We need the pinion that drives a steering servo's output gear, 20,000 a year. It turns on a fixed, hardened 2 mm pin in grease and carries 0.32 N m at stall, in both directions.

Heights are from the face it rests on, the top of another gear on the same pin. A bush face limits it at 5.65 mm. The output gear is 10.2 mm away, at heights 2.6 to 5.2 mm: 39 teeth, module 0.4, 20 degrees, profile shift -0.4, ratio 39 to 12. A hardened wheel 2 mm thick, with a 4.0 mm bore, is pressed on below these teeth and brings in the torque. A neighbouring wheel passes beneath that one and can rise to 0.05 mm; the two must not touch.

The maker cannot grind bores under 3 mm. The assembler lowers the gear onto the pin by hand.

The tooth force is 0.32 N m / 2.4 mm = 133 N, on teeth that are only module 0.4. That calls for hard flanks, so the pinion is 16MnCr5, turned, hobbed and case hardened on its teeth. A shift of +0.4 keeps the 12 teeth from being undercut.

The whole piece is 5.4 mm long, which leaves 0.25 mm of end play. Its teeth begin at 2.2 mm and cover the output gear's face even when the pinion floats up.

The wheel's seat is 4.03 mm across, knurled, and 2.2 mm long for a 2 mm wheel. The spare 0.2 mm holds the wheel above the neighbour that can rise to 0.05 mm; with none, they would rub.

The bore cannot be ground, so it is reamed to 2.03 mm. Inside the seat it is reamed to 2.07 mm, because the press closes it toward a running fit. A 0.3 mm lead-in at the foot helps it find the pin.

CAD program (build123d, mm):

```python
"""Third pinion."""

from math import acos, cos, degrees, pi, radians, sin, tan
from build123d import *

LEAD_IN = 0.3
COARSE = 0.4
PRESSURE_ANGLE = 20
SHIFT = 0.4
BACKLASH = 0.03
PINION_TEETH = 12
PIN_BORE = 2.03
PIN_RELIEF = 2.1
SEAT_BORE = 2.07
STANDOFF = 0.2
PRESS = 0.03
EDGE = 0.15
THIRD_WHEEL_T = 2
THIRD_WHEEL_BORE = 4
THIRD_L = 5.4
UP = (Align.CENTER, Align.CENTER, Align.MIN)


def level(z):
    return Plane.XY.offset(z)


def polar(r, angle):
    return r * cos(radians(angle)), r * sin(radians(angle))


def tip_diameter(module, teeth, shift):
    return module * (teeth + 2 + 2 * shift)


def gear_outline(module, teeth, shift):
    """Involute spur teeth, the first on +X."""
    alpha = radians(PRESSURE_ANGLE)
    pitch, tip = module * teeth / 2, tip_diameter(module, teeth, shift) / 2
    base, root = pitch * cos(alpha), tip - 2.25 * module
    start = max(base, root)
    thickness = module * (pi / 2 + 2 * shift * tan(alpha)) - BACKLASH

    def half(r):
        roll = acos(min(base / r, 1))
        return degrees(thickness / (2 * pitch) + tan(alpha) - alpha - tan(roll) + roll)

    step = 360 / teeth
    with BuildSketch() as outline:
        with BuildLine(mode=Mode.PRIVATE) as tooth:
            for side in (-1, 1):
                ThreePointArc(*[polar(r, side * half(r)) for r in (start, (start + tip) / 2, tip)])
                if root < start:
                    Line(polar(root, side * half(root)), polar(start, side * half(start)))
            ThreePointArc(polar(tip, -half(tip)), (tip, 0), polar(tip, half(tip)))
            ThreePointArc(polar(root, half(root)), polar(root, step / 2), polar(root, step - half(root)))
        make_face([edge.rotate(Axis.Z, k * step) for k in range(teeth) for edge in tooth.edges()])
    return outline.sketch


def turned_outline(points):
    """Half section (radius, height) of a round piece."""
    with BuildSketch(Plane.XZ) as section:
        Polygon(*points, align=None)
    return section.sketch


module = COARSE
length = THIRD_L
seat = THIRD_WHEEL_T + STANDOFF
wheel_bore = THIRD_WHEEL_BORE
thin_seat = False

r = (wheel_bore + PRESS) / 2
with BuildPart() as pinion:
    revolve(turned_outline([(0, 0), (r - EDGE, 0), (r, EDGE), (r, seat), (0, seat)]), Axis.Z)
    extrude(level(seat) * gear_outline(module, PINION_TEETH, SHIFT), length - seat)
    Cylinder(PIN_BORE / 2, length, align=UP, mode=Mode.SUBTRACT)
    # The wheel presses its seat in: a thin one is relieved inside; a thick one is reamed wider, closes to a running fit, and has a lead-in for the pin
    if thin_seat:
        Cylinder(PIN_RELIEF / 2, seat, align=UP, mode=Mode.SUBTRACT)
    else:
        Cylinder(SEAT_BORE / 2, seat, align=UP, mode=Mode.SUBTRACT)
        Cone(PIN_BORE / 2 + LEAD_IN, PIN_BORE / 2, LEAD_IN, align=UP, mode=Mode.SUBTRACT)

result = pinion.part
```
